Stacked 98 mm long, this sheet is the magnetic core and also the outer wall of a three-phase stepper motor with 1.2° steps. Around the axis it faces a 67.7 mm rotor with 50 teeth across a 0.15 mm gap, and carries twelve coils of 56 turns of 0.8 mm wire, laid by a needle that needs 2 mm between coils. It matches end covers 110 mm square with 18 mm corner flutes, passes M6 screws at (-28.5, 48.5) and 3 mm rivets at (29.5, 48.5) with their quarter turns, and meets end sheets that have 2.7 mm clearance holes at (±21, ±51.5) and their quarter turns; a year takes 1,176,000.

Twelve coils mean twelve poles at 30°, which is 4 1/6 rotor pitches of 7.2°. I give the poles four and three teeth in turn. The change adds half a pitch, so neighbours lie 240 electrical degrees apart and every third pole belongs to one phase. The groups of four have a 6.9° pitch, those of three 7.2°.

Poles are 9.5 mm wide and slots run from 37 to 48 mm radius, which leaves 7 mm of iron to the flat sides. Gaps of 5.8 mm between shoes admit the needle.

At over a million a year this is progressive-die work in 0.5 mm electrical steel. The bore is stamped with stock and ground in the stack to 68 mm. Half-sheared pegs, 0.25 mm high, lock sheet to sheet. They lie on two opposite sides only, because a sheet a quarter turn off would put four teeth over three, and this way it doesn't nest.

CAD program (FreeCAD, mm):

```python
"""Stator lamination. Its interlocks lie on two sides only, so a sheet that is a quarter turn off, with its teeth wrong, doesn't nest."""

import FreeCAD as App
import Part
from FreeCAD import Vector
from math import cos, degrees, radians, sin, sqrt

FRAME = 110
FLUTE_DEPTH, FLUTE_R, FRAME_EDGE_R = 18, 9.5, 3
TIE_ALONG, TIE_OUT = 28.5, 48.5
TIE_HOLE_D = 6.6
POCKET_ALONG = 29.5
SHEET_T = 0.5
POLES, POLE_W = 12, 9.5
POLE_PITCH = 360 / POLES
BORE_D, SHOE_BACK, SLOT_BOTTOM, SLOT_R = 68, 37, 48, 1
SLOT_MIDDLE = (SHOE_BACK + SLOT_BOTTOM) / 2
TOOTH_W, GROOVE_DEPTH = 1.6, 1.4
RIVET_HOLE_D = 3.1
POLE_TEETH = ((4, 6.9), (3, 7.2))  # teeth and their pitch in degrees, pole by pole in turn
LOCK_D = 2.5
LOCK_H = 0.25
LOCK_ALONG = 21
LOCK_OUT = 51.5
Z_AXIS = Vector(0, 0, 1)


def polar(r, angle):
    return Vector(r * cos(radians(angle)), r * sin(radians(angle)), 0)


def turned(point, angle):
    return App.Rotation(Z_AXIS, angle).multVec(point)


def pinwheel(along, out):
    return [turned(Vector(along, out, 0), 90 * k) for k in range(4)]


def polar_copies(shape, count, start):
    return [shape.rotated(Vector(0, 0, 0), Z_AXIS, start + k * 360 / count) for k in range(count)]


def upright_edges(shape):
    return [e for e in shape.Edges if e.BoundBox.ZLength > SHEET_T / 2]


REAR_TIES = pinwheel(-TIE_ALONG, TIE_OUT)
RIVETS = pinwheel(POCKET_ALONG, TIE_OUT)
STATOR_LOCKS = [Vector(x, y, 0) for x in (-LOCK_ALONG, LOCK_ALONG) for y in (-LOCK_OUT, LOCK_OUT)]


def frame_outline():
    """The square with fluted corners that the stator and both bells share."""
    half = FRAME / 2
    frame = Part.makeBox(FRAME, FRAME, SHEET_T, Vector(-half, -half, 0))
    for x in (-half, half):
        for y in (-half, half):
            corner = Vector(x - FLUTE_DEPTH, y - FLUTE_DEPTH, 0)
            frame = frame.cut(Part.makeBox(2 * FLUTE_DEPTH, 2 * FLUTE_DEPTH, SHEET_T, corner))

    def reach(edge):
        return max(abs(edge.CenterOfMass.x), abs(edge.CenterOfMass.y))

    frame = frame.makeFillet(FLUTE_R, [e for e in upright_edges(frame) if reach(e) < half - FRAME_EDGE_R])
    return frame.makeFillet(FRAME_EDGE_R, [e for e in upright_edges(frame) if reach(e) > half - FRAME_EDGE_R])


def under_shoe(x, y):
    """A point in the coordinates of a pole, as seen from the slot beside it."""
    return turned(Vector(x, y, 0), -POLE_PITCH / 2)


def shoes_meet(x):
    return Vector(x / cos(radians(POLE_PITCH / 2)), 0, 0)


def slot():
    """A winding slot that lies along x."""
    side = POLE_W / 2
    near = under_shoe(SHOE_BACK, side)
    far = under_shoe(sqrt(SLOT_BOTTOM**2 - side**2), side)
    near_mirrored = Vector(near.x, -near.y, 0)
    far_mirrored = Vector(far.x, -far.y, 0)
    sides = Part.makePolygon([far_mirrored, near_mirrored, shoes_meet(SHOE_BACK), near, far])
    bottom = Part.Arc(far, Vector(SLOT_BOTTOM, 0, 0), far_mirrored).toShape()
    window = Part.Face(Part.Wire(sides.Edges + [bottom])).extrude(Vector(0, 0, SHEET_T))
    return window.makeFillet(SLOT_R, [e for e in upright_edges(window) if abs(e.CenterOfMass.y) > SLOT_R])


def toothed_bore():
    """The bore with the grooves between the poles' teeth and the gaps between their shoes."""
    tooth = degrees(TOOTH_W / (BORE_D / 2))
    shoes = [((teeth - 1) * pitch + tooth) / 2 for teeth, pitch in POLE_TEETH]
    cutters = []
    for first, (teeth, pitch) in enumerate(POLE_TEETH):
        width = radians(pitch) * BORE_D / 2 - TOOTH_W
        groove = Part.makeCylinder(width / 2, SHEET_T, Vector(BORE_D / 2 + GROOVE_DEPTH - width / 2, 0, 0))
        for k in range(teeth - 1):
            cutters += polar_copies(groove, POLES // 2, first * POLE_PITCH + (k - (teeth - 2) / 2) * pitch)
        edges = shoes[first], POLE_PITCH - shoes[1 - first]
        corners = [polar(BORE_D / 3, edges[0]), polar(SLOT_MIDDLE, edges[0]),
                   polar(SLOT_MIDDLE, edges[1]), polar(BORE_D / 3, edges[1])]
        gap = Part.Face(Part.makePolygon(corners + corners[:1])).extrude(Vector(0, 0, SHEET_T))
        cutters += polar_copies(gap, POLES // 2, first * POLE_PITCH)
    return Part.makeCylinder(BORE_D / 2, SHEET_T).multiFuse(cutters).removeSplitter()


def interlocks(sheet, spots):
    """Half shears: a pit in the underside of a sheet and a peg above it."""
    for spot in spots:
        sheet = sheet.cut(Part.makeCylinder(LOCK_D / 2, LOCK_H, spot))
        sheet = sheet.fuse(Part.makeCylinder(LOCK_D / 2, LOCK_H, spot + Vector(0, 0, SHEET_T)))
    return sheet


part = frame_outline()
for point in REAR_TIES:
    part = part.cut(Part.makeCylinder(TIE_HOLE_D / 2, SHEET_T, point))
for point in RIVETS:
    part = part.cut(Part.makeCylinder(RIVET_HOLE_D / 2, SHEET_T, point))
for window in polar_copies(slot(), POLES, POLE_PITCH / 2):
    part = part.cut(window)
part = part.cut(toothed_bore())
part = interlocks(part, STATOR_LOCKS)

result = part.removeSplitter()
Part.show(result)
```
